- The user turns this to tighten a small clamp on a machine-tool accessory.
- It screws crosswise into a round bolt head, 10 mm across, with an M6 hole right through. Datum: the bolt's axis.
- 100 N of hand force must give 3 N m on the bolt.
- It sweeps over a ledge 5.7 mm below its own centreline and under a work face 7 mm above it.
- The stud must not come out of the far side of the head.
- Coolant, gloves and oily hands.
- 3,000 a year.

3 N m from 100 N puts the hand 30 mm from the bolt's axis. The grip starts at the head's surface, 5 mm out, and is 35 mm long, so it ends at 40 mm. A gloved thumb, about 20 mm wide and wholly on the grip, then has its middle at 30 mm. A 28 mm grip would be too short: it would end at 33 mm and the thumb would push at 23 mm, where 100 N gives only 2.3 N m.

It widens from 7.5 to 9.5 mm, which keeps an oily hand from slipping off and still clears the ledge by about 1 mm. The end is rounded to 1.5 mm.

The stud is 9 mm long, 1 mm less than the head is wide. A 4.5 mm relief next to the shoulder lets the thread screw fully home, and it is the weakest section. With the hand 26.5 mm from its inner end, 100 x 26.5 / 8.9 mm³ gives about 300 MPa in bending. That calls for 42CrMo4. It is turned from bar and plated.

CAD program (FreeCAD, mm):

```python
"""Clamp handle. Z runs outward along the grip from the shoulder, which lies 5 mm from the bolt's axis."""

import FreeCAD as App
import Part
from FreeCAD import Vector

EDGE = 0.5
PITCH = {3: 0.5, 4: 0.7, 5: 0.8, 6: 1, 12: 1, 30: 1.5}  # by thread size; the stud is M6
HANDLE_L, HANDLE_ROOT_D, HANDLE_END_D, HANDLE_END_R, HANDLE_STUD = 35, 7.5, 9.5, 1.5, 9
RELIEF_W = 1.5


def barrel(d, z0, z1):
    """A round step of the piece that is being built."""
    return Part.makeCylinder(d / 2, z1 - z0, Vector(0, 0, z0))


def relief(m, shoulder):
    """The undercut between a thread and the shoulder above it."""
    return m - 1.5 * PITCH[m], shoulder - RELIEF_W, shoulder


def rims(shape, *places):
    """The round edges at these (diameter, height) places."""
    return [e for e in shape.Edges if isinstance(e.Curve, Part.Circle)
            and any(abs(2 * e.Curve.Radius - d) + abs(e.Curve.Center.z - z) < 0.001 for d, z in places)]


handle = Part.makeCone(HANDLE_ROOT_D / 2, HANDLE_END_D / 2, HANDLE_L)
handle = handle.makeFillet(HANDLE_END_R, rims(handle, (HANDLE_END_D, HANDLE_L)))

stud = barrel(6, -HANDLE_STUD, -RELIEF_W)
stud = stud.makeChamfer(EDGE, rims(stud, (6, -HANDLE_STUD)))
neck = barrel(*relief(6, 0))

result = handle.fuse(neck).fuse(stud).removeSplitter()
Part.show(result)
```
